This is the lower deck of a six-rotor model aircraft. It closes the frame and carries battery, power board and camera. Datum: craft centre, x right, y to the nose.

- Six arms, every 60° from x: two M2.5 screws each, 104.5 out along the arm's line and 7 either side of it. In a landing each arm pulls outward with up to 440 N.
- Power board above: M3 on 45 mm square, main solder joints within 10 mm of the centre.
- Pack below, 105 mm along x, 34 wide, in a strap 20 x 1.2 mm. It must also fit 35 mm further aft.
- Camera at the nose: two M3 screws along y, 18 apart, 13.5 below the deck, adjustable in height; 15 N fore and aft. Its housing is 72 wide and 65 high, centred on the screws.
- Two aerial grommets at (24, ±68): 5 mm holes, 1.5 mm panel.
- Battery lead along y, sleeve 5.4 wide, tied down at (52, -47) with a 2.5 x 1 tie.
- 3,000 a year, used outdoors.

The grommets set the thickness at 1.5 mm. Laser cutting suits an outline with this many openings and needs no tool. I fold the camera mount from the same sheet, to an inside radius of 1.5 mm. 5052-H32 takes that bend, and black anodising protects it.

Six lobes reach the arms. Across two screw holes a lobe keeps about 26 mm of metal, so 440 N gives 11 MPa. The front lobes are cut back to a bay 75 mm wide for the housing. That leaves them 28 mm at the narrowest, centred 5 mm off the arm's line, and the stress there is about 22 MPa.

The tab is 28 mm wide at its root: 15 N x 14.25 mm gives 20 MPa. It widens to 36 mm for two upright slots, which give the height adjustment.

Strap slots of 24 x 3 mm lie at y = ±17.6, just outside the pack. For the aft position the strap uses the rear one and the arc slot behind it. A 44 x 24 mm opening keeps metal away from the main solder joints, and the other cut-outs save weight.

The model, in CadQuery:

```python
"""Bottom plate."""

import math
import cadquery as cq

STATIONS = ["right", "front right", "front left", "left", "rear left", "rear right"]
ARMS = len(STATIONS)
ARM_STEP = 360 // ARMS
PLATE_T = 1.5
SCALLOP_R, SCALLOP_FILLET = 81.5, 28
LOBE_R, LOBE_W, LOBE_FLARE = 118.5, 28.6, 8.3  # the taper: a radius, the lobe's width there, degrees a side; this plate's lobes end sooner, at BOTTOM_LOBE_R
BOTTOM_LOBE_R = 109.5
CORNER_R = 1.5
ARC_SLOT_R, ARC_SLOT_W, ARC_SLOT_ANGLE, ARC_SLOT_CORNER = 55.5, 9, 30, 3
PORT_R, PORT_D = 70, 9
BOTTOM_SCREWS = [(104.5, 7), (104.5, -7)]
CLEAR_M25 = 3.1
CLEAR_M3 = 3.6
STRAP_SLOT_L, STRAP_SLOT_W = 24, 3  # to trim a camera, the strap takes the rear one and the rear arc slot, and the pack lies 35 further aft
CUTOUTS, CUTOUT_CORNER = [(0, 0, 44, 24), (0, 35, 36, 22), (0, -35, 36, 22), (42.5, 0, 9, 22), (-42.5, 0, 9, 22)], 4  # x, y, length, width; no metal lies under the main joints
TAB_ROOT_W, TAB_W, TAB_L, TAB_FILLET, BEND_R = 28, 36, 21, 4, 1.5  # camera tab, folded down under the nose
TAB_SLOTS, TAB_SLOT_Z, TAB_SLOT_L = 18, 12, 10  # for two M3 screws
BAY_W, BAY_CORNER = 75, 3  # the bottom plate's front lobes make way for an action camera in its housing, 72 x 65
ROOT_R = 94
PDB_HOLES = 45
PACK_W = 34
STRAP_T = 1.2
TIE_T = 1
RELIEF_AT, RELIEF_SLOT_L, RELIEF_SLOT_W = (52, -47), 4.2, 1.6  # a tie holds the battery lead's sleeve to the bottom plate
LEAD_SLEEVE_T = 0.7
AERIALS = [(24, -68), (24, 68)]
GROMMET_HOLE = 5
MAIN_D = 4
STRAP_Y = PACK_W / 2 + STRAP_T / 2
LEAD_SLEEVE_W = MAIN_D + 2 * LEAD_SLEEVE_T


def tan(degrees):
    return math.tan(math.radians(degrees))


def polar(r, degrees):
    return r * math.cos(math.radians(degrees)), r * math.sin(math.radians(degrees))


def from_centre(edge):
    return math.hypot(edge.Center().x, edge.Center().y)


def star(tip_r):
    """The plate's outline: a hexagon with a tapered lobe on each corner, a round hole in line with each lobe and an arc slot between lobes."""
    tip, root = (LOBE_W / 2 + (LOBE_R - r) * tan(LOBE_FLARE) for r in (tip_r, PORT_R))
    lobe = (
        cq.Workplane("XY")
        .polyline([(PORT_R, -root), (tip_r, -tip), (tip_r, tip), (PORT_R, root)])
        .close()
        .extrude(PLATE_T)
    )
    outline = cq.Workplane("XY").polygon(ARMS, 2 * SCALLOP_R / math.cos(math.pi / ARMS)).extrude(PLATE_T)
    for i in range(ARMS):
        outline = outline.union(lobe.rotate((0, 0, 0), (0, 0, 1), i * ARM_STEP))
    outline = outline.edges("|Z").filter(lambda e: from_centre(e) < ROOT_R).fillet(SCALLOP_FILLET)
    outline = outline.edges("|Z").filter(lambda e: from_centre(e) > tip_r).fillet(CORNER_R)
    outline = outline.polarArray(PORT_R, 0, 360, ARMS).circle(PORT_D / 2).cutBlind(PLATE_T)
    slot = arc_slot()
    for i in range(ARMS):
        outline = outline.cut(slot.rotate((0, 0, 0), (0, 0, 1), (i + 0.5) * ARM_STEP))
    return outline


def arc_slot():
    inner, outer = ARC_SLOT_R - ARC_SLOT_W / 2, ARC_SLOT_R + ARC_SLOT_W / 2
    return (
        cq.Workplane("XY")
        .moveTo(*polar(inner, -ARC_SLOT_ANGLE / 2))
        .lineTo(*polar(outer, -ARC_SLOT_ANGLE / 2))
        .threePointArc((outer, 0), polar(outer, ARC_SLOT_ANGLE / 2))
        .lineTo(*polar(inner, ARC_SLOT_ANGLE / 2))
        .threePointArc((inner, 0), polar(inner, -ARC_SLOT_ANGLE / 2))
        .close()
        .extrude(PLATE_T)
        .edges("|Z")
        .fillet(ARC_SLOT_CORNER)
    )


def rounded_block(x, y, length, width, corner):
    return (
        cq.Workplane("XY")
        .box(length, width, PLATE_T, centered=(True, True, False))
        .edges("|Z")
        .fillet(corner)
        .translate((x, y, 0))
    )


def bottom_plate():
    body = star(BOTTOM_LOBE_R)
    body = body.cut(rounded_block(0, SCALLOP_R + BAY_W / 2, BAY_W, BAY_W, BAY_CORNER))
    for x, y, length, width in CUTOUTS:
        body = body.cut(rounded_block(x, y, length, width, CUTOUT_CORNER))
    screws = [
        polar(math.hypot(x, y), i * ARM_STEP + math.degrees(math.atan2(y, x)))
        for i in range(ARMS)
        for x, y in BOTTOM_SCREWS
    ]
    relief_x, relief_y = RELIEF_AT
    relief_half = (LEAD_SLEEVE_W + TIE_T) / 2
    return (
        body
        .pushPoints(AERIALS).circle(GROMMET_HOLE / 2).cutBlind(PLATE_T)
        .pushPoints(screws).circle(CLEAR_M25 / 2).cutBlind(PLATE_T)
        .rarray(PDB_HOLES, PDB_HOLES, 2, 2).circle(CLEAR_M3 / 2).cutBlind(PLATE_T)
        .pushPoints([(0, STRAP_Y), (0, -STRAP_Y)]).slot2D(STRAP_SLOT_L, STRAP_SLOT_W).cutBlind(PLATE_T)
        .pushPoints([(relief_x - relief_half, relief_y), (relief_x + relief_half, relief_y)])
        .slot2D(RELIEF_SLOT_L, RELIEF_SLOT_W, 90)
        .cutBlind(PLATE_T)
    )


def tab_bend():
    outer = BEND_R + PLATE_T
    return (
        cq.Workplane("YZ", origin=(0, SCALLOP_R, -BEND_R))
        .moveTo(0, BEND_R)
        .lineTo(0, outer)
        .threePointArc(polar(outer, 45), (outer, 0))
        .lineTo(BEND_R, 0)
        .threePointArc(polar(BEND_R, 45), (0, BEND_R))
        .close()
        .extrude(TAB_ROOT_W / 2, both=True)
    )


def camera_tab():
    """y = 0 is where the bend ends."""
    flare = (TAB_W - TAB_ROOT_W) / 2
    return (
        cq.Workplane(cq.Plane(origin=(0, SCALLOP_R + BEND_R, -BEND_R), xDir=(1, 0, 0), normal=(0, 1, 0)))
        .polyline([(TAB_ROOT_W / 2, 0), (TAB_W / 2, flare), (TAB_W / 2, TAB_L), (-TAB_W / 2, TAB_L), (-TAB_W / 2, flare), (-TAB_ROOT_W / 2, 0)])
        .close()
        .extrude(PLATE_T)
        .edges("|Y")
        .filter(lambda e: e.Center().z < -BEND_R - 1)
        .fillet(TAB_FILLET)
        .pushPoints([(-TAB_SLOTS / 2, TAB_SLOT_Z), (TAB_SLOTS / 2, TAB_SLOT_Z)])
        .slot2D(TAB_SLOT_L, CLEAR_M3, 90)
        .cutBlind(PLATE_T)
    )


result = bottom_plate().union(tab_bend()).union(camera_tab())
```
